Visitors read a small screen on the front of a sculpture. The bare module needs a frame that hides its board and protects the glass. Datum: the middle of the board's front face, y up, in mm.

- Board 27.5 wide and 28 high, with four M2 screw holes on a 23.5 square. The same screws should hold the frame.
- Glass 26.7 x 18, centred, 0.8 high. On it lies the display panel, 26.7 x 15, centred at y 1.5, its top 1.5 above the board. Neither may carry any load.
- A flat cable, 12 wide and 0.6 high, covers y -9 to -13.6.
- Solder points at y 12, 10 wide, stand 0.8 high.
- The screws allow 2.5 to 3 of frame thickness under their heads.
- Room around the module: 34 x 34.
- Indoors. Two a year.

The frame needs a pocket behind, feet and a window. For two pieces a year I print it, in black PETG, solid, with its face on the bed so that the visible side comes out flat.

It is 30.5 mm square, which covers the board's edges by more than 1 mm all round. The face is 1.2 mm thick and stands 1.8 mm off the board, 0.3 mm clear of the panel. Feet and ribs of 1.6 mm would leave only 0.1 mm, which is too little: print and panel can each be 0.1 mm out, and the screws would then press the face onto the panel. Cable and solder points fit in the same pocket.

The screws' force must not reach the glass, so it goes through four round feet, 4.2 mm across, at the screw holes. They miss the glass by 0.65 mm. Ribs 1.7 mm wide close the left and right sides and leave 0.2 mm beside the glass.

The window is 25.5 x 17 mm, centred at y 0. It hides the panel's side edges by 0.6 mm and all of the flat cable, and ends 0.5 mm inside the glass. A window 18 mm high, centred at y -0.5, would reach 0.5 mm below the glass, and a strip of bare board would show there on both sides of the cable. The total of 3.0 mm suits the screws.

The part in OpenSCAD (millimetres):

```openscad
// Display bezel. Four feet and a rib down each side stand on the module, at z = 0, and keep it off the glass.

$fn = 96;
eps = 0.01;

CLEAR_M2 = 2.4;  // clearance holes
DISPLAY_HOLES = [23.5, 23.5];
BEZEL_W = 30.5;
BEZEL_T = 1.2;
BEZEL_WINDOW = [25.5, 17];
BEZEL_WINDOW_UP = 0;
BEZEL_FOOT_D = 4.2;
BEZEL_FOOT_H = 1.8;
BEZEL_RIB = 1.7;
DISPLAY_SCREWS = [for (sx = [-1, 1], sy = [-1, 1]) [sx * DISPLAY_HOLES[0] / 2, sy * DISPLAY_HOLES[1] / 2]];

module rounded_rectangle(size, r) {
    offset(r = r)
        square([size[0] - 2 * r, size[1] - 2 * r], center = true);
}

module through(d, points) {
    for (p = points)
        translate([p[0], p[1], -eps])
            cylinder(d = d, h = BEZEL_FOOT_H + BEZEL_T + 2 * eps);
}

module bezel() {
    difference() {
        union() {
            difference() {
                linear_extrude(BEZEL_FOOT_H + BEZEL_T)
                    difference() {
                        rounded_rectangle([BEZEL_W, BEZEL_W], 1);
                        translate([0, BEZEL_WINDOW_UP])
                            rounded_rectangle(BEZEL_WINDOW, 0.5);
                    }
                translate([-BEZEL_W / 2 + BEZEL_RIB, -BEZEL_W / 2 - eps, -eps])
                    cube([BEZEL_W - 2 * BEZEL_RIB, BEZEL_W + 2 * eps, BEZEL_FOOT_H + eps]);
            }
            for (p = DISPLAY_SCREWS)
                translate(p)
                    cylinder(d = BEZEL_FOOT_D, h = BEZEL_FOOT_H + BEZEL_T);
        }
        through(CLEAR_M2, DISPLAY_SCREWS);
    }
}

bezel();
```
